Moving part of a screw clamp for copper wires of 1.5 to 16 mm²; 2,000,000 a year, indoors.

- Datum: the screw's axis, z = 0 on top of a fixed copper bar. The wire comes from +x. Sizes in mm.
- The bar runs along x, 6.8 wide and 2.5 thick, with a keel 0.4 deep and 3.8 wide below and 45° flanks beside it. It widens to 7.8 at x = -5.2.
- An M5 x 0.8 screw stands on the bar, threaded from z = 0.8 to 10.8. Turned, it must raise this part and press the wire against the keel with up to 4 kN.
- Open, it must admit a 6.9 gauge under the bar.
- The wire enters through a throat at x = 6.2, 7.15 wide, its floor at z = -10.1. The throat ends below in a V: the floor is 3.4 wide and rises at 45° on both sides to the full width. With the clamp shut, a 1.38 wire must not get in underneath.
- Room: y = ±5.3, z = -17.2 to 11. The part slides onto the bar from its end.

The force has to pass round the bar, so the part is a closed loop. At two million a year it is folded from 1.5 mm strip rather than cut from solid. Inside it is 7.2 mm wide, to clear the bar, and 10.2 mm high, which leaves 7.3 mm below the keel.

One strip thickness holds less than two pitches of thread. The ends therefore overlap to a double roof, tapped through together, with 3 mm of thread. A lug on the lower roof sits in a window of the far wall and keeps the loop from opening.

Two tabs, 3.5 mm wide, carry the floor. At 4 kN each sees 2,000 / 5.25 = 381 MPa before bending, so the soft DC01 is case-hardened after folding. Rounded corners ease the step from tab to floor. Four flanks at 45° guide the wire inward.

A tail hangs from the floor toward the wire. Raised fully, it leaves about 1 mm above the throat's floor, too little for the thinnest wire.

The model, in CadQuery:

```python
"""Yoke."""

from math import cos, radians, sin, tan
import cadquery as cq

THREAD_D = 5
STRIP, BEND_R, YOKE_L, YOKE_IN, YOKE_H, ROOF_GAP = 1.5, 0.75, 10, 7.2, 10.2, 0.15
TAB_W, FLANK_X, CHAMFER_HIGH, CHAMFER_LOW = 3.5, 3.4, -7.4, -8.5
FLOOR_W, VEE = 3.4, 45  # the V floor centres the wire
SOLE_W, SOLE_R = 4.6, 0.75  # the floor's flat runs on under the flanks and rounds into the tabs
LUG_W, LUG_PLAY, LUG_ROOT, WINDOW_ANGLE, STUB = 3.8, 0.15, 3.05, 60, 0.2
HOLE_D, HOLE_Z = 3, -2.9
THREAD_SINK = 5.2
TAIL_X, CRANK_W, CRANK_ANGLE = 3.5, 6.2, 60
TAIL_W, TAIL_TIP, TAIL_SIDE, TAIL_L = 7.5, 3.4, 1.4, 3.8  # covers the throat's V when the clamp is shut
K_FACTOR = 0.38
NEUTRAL_R = BEND_R + K_FACTOR * STRIP
SQUARE_BEND, KNEE_BEND = radians(90) * NEUTRAL_R, radians(90 - VEE) * NEUTRAL_R
YOKE_Y, YOKE_TOP, HEEL_X = YOKE_IN / 2 + STRIP, 2 * STRIP + ROOF_GAP, -TAB_W / 2 - STRIP
WALL_Z = (YOKE_IN - FLOOR_W) / 2 * tan(radians(VEE)) + BEND_R * tan(radians(90 - VEE) / 2) - YOKE_H
BAND_L = YOKE_IN / 2 + SQUARE_BEND + YOKE_H + WALL_Z - 2 * BEND_R  # along the strip, from the floor's middle over a tab to the knee
FLANK_L = BAND_L - KNEE_BEND - STRIP - SOLE_W / 2


def flipped(points):
    return [(-x, *rest) for x, *rest in reversed(points)]


def both(points):
    return points + flipped(points)


def yoke_flank():
    """One of the four flanks of the V floor, which turn in at the knee beside the tabs."""
    outer_r = BEND_R + STRIP
    knee = (YOKE_IN / 2 - BEND_R + outer_r * sin(radians(VEE)), WALL_Z - outer_r * cos(radians(VEE)))
    return (
        cq.Workplane("YZ", origin=(TAB_W / 2, 0, 0))
        .moveTo(YOKE_IN / 2, WALL_Z + STRIP)
        .lineTo(YOKE_Y, WALL_Z + STRIP)
        .lineTo(YOKE_Y, WALL_Z)
        .tangentArcPoint(knee, relative=False)
        .polarLine(FLANK_L, VEE - 180)
        .polarLine(STRIP, VEE + 90)
        .polarLine(FLANK_L, VEE)
        .tangentArcPoint((YOKE_IN / 2, WALL_Z), relative=False)
        .close()
        .extrude((YOKE_L - TAB_W) / 2)
    )


mid, half = STRIP / 2, YOKE_L / 2
floor, tail_z = -YOKE_H - mid, -YOKE_H - STRIP - BEND_R

# the strip, folded to a tube with a double roof
inner, outer = BEND_R, BEND_R + STRIP
yoke = (
    cq.Workplane("YZ")
    .moveTo(-LUG_ROOT, 0)
    .lineTo(YOKE_IN / 2 - inner, 0)
    .tangentArcPoint((inner, -inner))
    .lineTo(YOKE_IN / 2, -YOKE_H + inner)
    .tangentArcPoint((-inner, -inner))
    .lineTo(-YOKE_IN / 2 + inner, -YOKE_H)
    .tangentArcPoint((-inner, inner))
    .lineTo(-YOKE_IN / 2, STRIP + ROOF_GAP - inner)
    .tangentArcPoint((inner, inner))
    .lineTo(YOKE_Y - STUB, STRIP + ROOF_GAP)
    .lineTo(YOKE_Y - STUB, YOKE_TOP)
    .lineTo(-YOKE_Y + outer, YOKE_TOP)
    .tangentArcPoint((-outer, -outer))
    .lineTo(-YOKE_Y, -YOKE_H - STRIP + outer)
    .tangentArcPoint((outer, -outer))
    .lineTo(YOKE_Y - outer, -YOKE_H - STRIP)
    .tangentArcPoint((outer, outer))
    .lineTo(YOKE_Y, STRIP - outer)
    .tangentArcPoint((-outer, outer))
    .lineTo(-LUG_ROOT, STRIP)
    .close()
    .extrude(half, both=True)
)

# under each knee a tab runs straight on and round into the floor
yoke = yoke.cut(
    cq.Workplane("XY", origin=(0, 0, WALL_Z))
    .rarray(TAB_W + YOKE_L, SOLE_W + YOKE_L, 2, 2)
    .rect(YOKE_L, YOKE_L)
    .extrude(-YOKE_H)
    .edges("|Z")
    .fillet(SOLE_R)
)

# the flanks are lanced and end beside the floor's flat, as no die embosses across a bend
yoke = yoke.union(yoke_flank().mirror("YZ", union=True).mirror("XZ", union=True))

# a step at the inner end, a chamfer toward the wire
yoke = yoke.intersect(
    cq.Workplane("XZ")
    .polyline([(-half, WALL_Z), (-half, YOKE_TOP), (half, YOKE_TOP), (half, CHAMFER_HIGH), (FLANK_X, CHAMFER_LOW),
               (FLANK_X, tail_z), (HEEL_X, tail_z), (HEEL_X, WALL_Z)])
    .close()
    .extrude(YOKE_Y, both=True)
)
yoke = yoke.union(  # flat of the floor
    cq.Workplane("XY", origin=(HEEL_X, 0, floor)).box(TAIL_X - HEEL_X, SOLE_W, STRIP, centered=(False, True, True))
)

# window, the lug in it, and the stub at the strip's other end
y, z, rise = BEND_R - YOKE_IN / 2, STRIP + ROOF_GAP - BEND_R, tan(radians(WINDOW_ANGLE))
yoke = yoke.cut(
    cq.Workplane("YZ")
    .polyline([(-YOKE_Y, -LUG_PLAY), (-LUG_ROOT, -LUG_PLAY), (-LUG_ROOT, z + (LUG_ROOT + y) * rise), (-YOKE_Y, z + (YOKE_Y + y) * rise)])
    .close()
    .extrude(LUG_W / 2 + LUG_PLAY, both=True)
)
for place in [(0, -YOKE_Y / 2, mid), (0, YOKE_Y / 2, YOKE_TOP - mid)]:
    yoke = yoke.union(cq.Workplane("XY", origin=place).box(LUG_W, YOKE_Y, STRIP))

# cranked tail that keeps a wire from going in under the floor; it is not coined thinner than the strip
yoke = yoke.union(
    cq.Workplane("YZ", origin=(TAIL_X, 0, tail_z))
    .moveTo(0, BEND_R + mid)
    .rect(CRANK_W, STRIP)
    .revolve(CRANK_ANGLE, (0, 0, 0), (1, 0, 0))
)
yoke = yoke.union(
    cq.Workplane("XY", origin=(TAIL_X, 0, tail_z))
    .moveTo(BEND_R + mid, 0)
    .rect(STRIP, TAIL_W)
    .revolve(90 - CRANK_ANGLE, (0, 0, 0), (0, -1, 0))
)
yoke = yoke.union(
    cq.Workplane("YZ", origin=(TAIL_X + BEND_R, 0, tail_z))
    .polyline(both([(TAIL_TIP / 2, -TAIL_L), (TAIL_W / 2, -TAIL_SIDE), (TAIL_W / 2, 0)]))
    .close()
    .extrude(STRIP)
)

# hole in one wall, and the thread through both roofs
yoke = yoke.cut(cq.Workplane("XZ", origin=(0, 0, HOLE_Z)).circle(HOLE_D / 2).extrude(-YOKE_Y))
yoke = yoke.copyWorkplane(cq.Workplane("XY", origin=(0, 0, YOKE_TOP))).cskHole(THREAD_D, THREAD_SINK, 90, depth=YOKE_TOP)

result = yoke
```
